We need the piece that joins the rear bumper of a 1.1 t tracked mower to a frame rail and also gives a lashing point. Measure from the bumper's axis. The bumper is a steel tube of 60 mm that runs across behind the rails. The rail, a steel box tube, ends 65 mm ahead of the axis and reaches from 28 mm below it to 52 mm above. Its outer side face is free.

On the trailer a strap pulls with 6 kN at 45°. Its hook needs a round eye of at least 35 mm, open on both faces. When the mower backs into a post, one lug may take 14 kN straight forward. Nothing may hang more than 130 mm below the axis. Mud, rain and road salt are normal. There is one at each rail: 400 a year.

One flat plate can do both jobs, so I laser-cut it from 10 mm S355 and weld it to the rail's outer face. It needs no bend, and the same piece serves both sides. It laps the rail by 65 mm.

The rear edge has a half-round seat of 60 mm, so the bumper pushes into steel and not on its weld: 14 kN over 60 x 10 mm is 23 MPa. Lands of 14 mm below and 12 mm above the seat leave room for the weld.

The eye is 36 mm and sits 68 mm below the axis. Its upper edge is then 22 mm under the rail, so the hook passes from either side. At least 21 mm of plate surrounds it at the sides and below; 6 kN on two such strips is 14 MPa. A strap that runs out to the side loads the plate harder: 4.2 kN then acts across it, up to 58 mm below the rail. On the 63 mm of plate that the rail backs, this bends it with about 235 MPa, still below the yield of 355 MPa. The ear's lower corners have a radius of 36 mm, and it ends 107 mm below the axis.

The part in build123d (millimetres):

```python
"""Bumper lug. Drawn from the mower's origin, with y to the rear and z up: the bumper's axis is at y = 1505, z = 258, and x = 0 is the middle of the plate."""

import math
from build123d import *

SIDES = (1, -1)  # signs for the ear's front and rear corners


def side_view(x):
    """Sketch plane with y and z as its axes; it extrudes toward +x."""
    return Plane.YZ.offset(x)


def eased(corners, radii, closed=True):
    """A wire of straights with an arc of the given radius at each corner."""
    stops, edges = [], []
    for a, b, c, r in zip(corners[-1:] + corners, corners, corners[1:] + corners[:1], radii):
        back, on = (a - b).normalized(), (c - b).normalized()
        half = math.radians(back.get_angle(on)) / 2
        reach = r / math.tan(half) if r else 0
        stops.append((b + back * reach, b + on * reach))
        if r:
            edges.append(Edge.make_three_point_arc(stops[-1][0], b + (back + on).normalized() * (r / math.sin(half) - r), stops[-1][1]))
    edges += [Edge.make_line(p[1], q[0]) for p, q in zip(stops, stops[1:] + stops[:closed]) if (p[1] - q[0]).length > 1e-6]
    return Wire(edges)


def outline(points, radius=0):
    """A face from corners (u, v) or (u, v, radius)."""
    face = Face(eased([Vector(p[:2]) for p in points], [p[2] if len(p) > 2 else radius for p in points]))
    return face if face.normal_at().Z > 0 else -face


def discs(diameter, *centres):
    return [Face(Wire.make_circle(diameter / 2, Plane((u, v, 0)))) for u, v in centres]


def pad(plane, depth, faces, holes=(), mode=Mode.ADD, taper=0):
    """Sketches the faces less the holes on the plane, and extrudes them into the piece that is being built."""
    with BuildSketch(plane) as sketch:
        add(faces)
        if holes:
            add(holes, mode=Mode.SUBTRACT)
    return extrude(sketch.sketch, amount=depth, dir=plane.z_dir, taper=taper, mode=mode)


def flat_piece(plane, thickness, face, holes=()):
    with BuildPart() as piece:
        pad(plane, thickness, face, holes)
    return piece.part


CHEEK_T = 10
CARRIER_LONG = 1840
PLATE_FRONT = -305
BUMPER_D = 60
BUMPER = (PLATE_FRONT + CARRIER_LONG - BUMPER_D / 2, 258)
LASHING_D = 36
REAR_LASHING = (BUMPER[0] - 65, 190)
LASHING_EAR = 39

y, z = BUMPER
ear = [(REAR_LASHING[0] - s * LASHING_EAR, REAR_LASHING[1] - LASHING_EAR, 36) for s in SIDES]
face = outline([(y - 130, z - 20), *ear, (y, z - 44), (y, z + 42), (y - 130, z + 34)], 3)

result = flat_piece(side_view(-CHEEK_T / 2), CHEEK_T, face, discs(BUMPER_D, BUMPER) + discs(LASHING_D, REAR_LASHING))
```
